Users replace the side brushes of our robot cleaner by hand, so the hub must push on and pull off with less than 15 N, without tools.

Heights are from the floor, on the brush's axis:
- The steel shaft ends in a hexagonal head, 4 mm across flats, from z 7 up to a shoulder at z 13.5. Above that it is 3 mm round. It turns at 110 rpm with 2 mN·m.
- The hub runs under a round recess, 38 mm across, with its roof at z 16.
- It carries six bought nylon tufts, 4 mm across and 41 mm long with fused roots. Their tips should sweep a radius of 48.5 mm and press lightly on the floor. They must not pull out when they catch on a carpet fringe.

Hair and damp dust are normal. 400,000 a year.

Spring fingers and wet dirt both point to polypropylene, which bends often without cracking. The hub is moulded, then drilled for the tufts, since six holes sloping outward all round would each need a slide.

With 3.6 mm of each tuft in the hub, 37.4 mm stands out, and a 48.5 mm sweep gives a hub 22 mm across. The holes slope down 12° from z 5.6, so free tips would end about 2 mm below the floor and are pressed onto it. The roots are melted over inside the rim to lock them, since nylon does not weld to polypropylene. A rim 3.6 mm thick and the 37.4 mm outside would use up the whole 41 mm, so nothing would stand inside to melt; only friction would hold the tufts, and a carpet fringe might pull them out. The rim is therefore 2.1 mm thick, so that 1.5 mm stands inside it and melts into a head wider than the hole. Between the roots and the socket's wall, over 3 mm is free for the hot tool. The tufts stand in three pairs.

A 4.1 mm hexagonal socket takes the torque, and the head stands on ledges at z 7. Two fingers reach up past the head and hook over its shoulder by about 0.4 mm. Their sloped hooks let go at an estimated 9 N. The hub's underside stays 2.2 mm off the floor.

The part in FreeCAD (millimetres):

```python
"""Brush hub."""

import math
import FreeCAD as App
import Part
from FreeCAD import Vector

DRAFT, RIB_DRAFT = 1, 0.6
THIN = 1.2
TUFT_PAIR = 45
TUFT_ANGLES = [arm + k for arm in (0, 120, 240) for k in (0, TUFT_PAIR)]  # six tufts in three pairs
TUFT_D = 4
TUFT_Z = 5.6
TUFT_DROOP = 12
HUB_D = 22
HUB_RIM = 2.1  # leaves 1.5 of each tuft's root inside, to be melted over
HUB_LOW = 2.2
HUB_TOP = 9.4
HEX = 4
HEX_L = 6.5
HEAD_TOP, HEX_CORNER, HEX_SOCKET, HUB_BARB, HUB_SLOT = 13.5, 2.3, HEX + 0.1, 0.45, 2.2
ORIGIN, UP = Vector(0, 0, 0), Vector(0, 0, 1)


def lean(high, angle=DRAFT):
    return abs(high) * math.tan(math.radians(angle))


def taper(d0, z0, d1, z1):
    (z0, d0), (z1, d1) = sorted(((z0, d0), (z1, d1)))
    return Part.makeCone(d0 / 2, d1 / 2, z1 - z0, Vector(0, 0, z0))


def peg(d, root, tip, angle=DRAFT):
    """A boss, or the hole of a core pin: d across at its tip, and wider by its draft at the root."""
    return taper(d + 2 * lean(tip - root, angle), root, d, tip)


def prism(points, along):
    return Part.Face(Part.makePolygon(points + points[:1])).extrude(along)


def hexagon(across, z0, z1):
    r = across / 2 / math.cos(math.radians(30))
    corners = [Vector(r * math.cos(math.radians(a)), r * math.sin(math.radians(a)), z0) for a in range(0, 360, 60)]
    return prism(corners, Vector(0, 0, z1 - z0))


def brush_block():
    """The hub as moulded, before the tufts' holes are drilled."""
    hub = peg(HUB_D - 2 * lean(TUFT_Z - HUB_LOW), HUB_TOP, HUB_LOW)
    hub = hub.makeFillet(0.8, [e for e in hub.Edges if abs(e.CenterOfMass.z - HUB_LOW) < 0.01])
    hub = hub.cut(taper(HUB_D - 2 * HUB_RIM, HUB_LOW, HUB_D - 2 * HUB_RIM - 3, HUB_LOW + 0.4))
    hub = hub.cut(peg(HUB_D - 2 * HUB_RIM, HUB_TOP, HUB_LOW + 1.6))
    hub = hub.fuse(peg(HEX + 3.2, HUB_LOW + 1, HUB_TOP))
    hub = hub.cut(peg(2 * HEX_CORNER + 0.3, HUB_LOW, HEAD_TOP - HEX_L - THIN))
    slot = Part.makeBox(HUB_SLOT, HEX_SOCKET, HUB_TOP - HUB_LOW - 1, Vector(-HUB_SLOT / 2, -HEX_SOCKET / 2, HUB_LOW + 1))
    hub = hub.cut(slot)  # the shaft's head stands on the ledges beside this slot
    hub = hub.cut(hexagon(HEX_SOCKET, HEAD_TOP - HEX_L, HUB_TOP))

    # two of them hook over the shaft's head, and let go at a pull of 9 N
    root = HUB_TOP - HEAD_TOP
    outline = [(0, root), (1.1, root), (1, 1.6), (0.1, 1.6), (-HUB_BARB, HUB_BARB + 0.5), (-HUB_BARB, HUB_BARB), (0, 0)]
    finger = prism([Vector(-HEX, HEX_SOCKET / 2 + y, HEAD_TOP + z) for y, z in outline], Vector(2 * HEX, 0, 0))
    tip = HEAD_TOP + 1.6
    half_tip = (HUB_SLOT - 0.1) / 2
    half_root = half_tip + lean(tip - HUB_TOP, RIB_DRAFT)
    sides = [(-half_root, HUB_TOP), (half_root, HUB_TOP), (half_tip, tip), (-half_tip, tip)]
    finger = finger.common(prism([Vector(x, 0, z) for x, z in sides], Vector(0, 2 * HEX, 0)))
    return hub.multiFuse([finger, finger.rotated(ORIGIN, UP, 180)]).removeSplitter()


def make_brush_hub():
    droop = math.radians(TUFT_DROOP)
    along = Vector(math.cos(droop), 0, -math.sin(droop))
    seat = Vector(HUB_D / 2, 0, TUFT_Z)
    deep = HUB_RIM + 1.2
    hole = Part.makeCylinder(TUFT_D / 2, deep + 1, seat - along * deep, along)
    hub = brush_block()
    for a in TUFT_ANGLES:
        hub = hub.cut(hole.rotated(ORIGIN, UP, a))
    return hub.removeSplitter()


result = make_brush_hub()
Part.show(result)
```
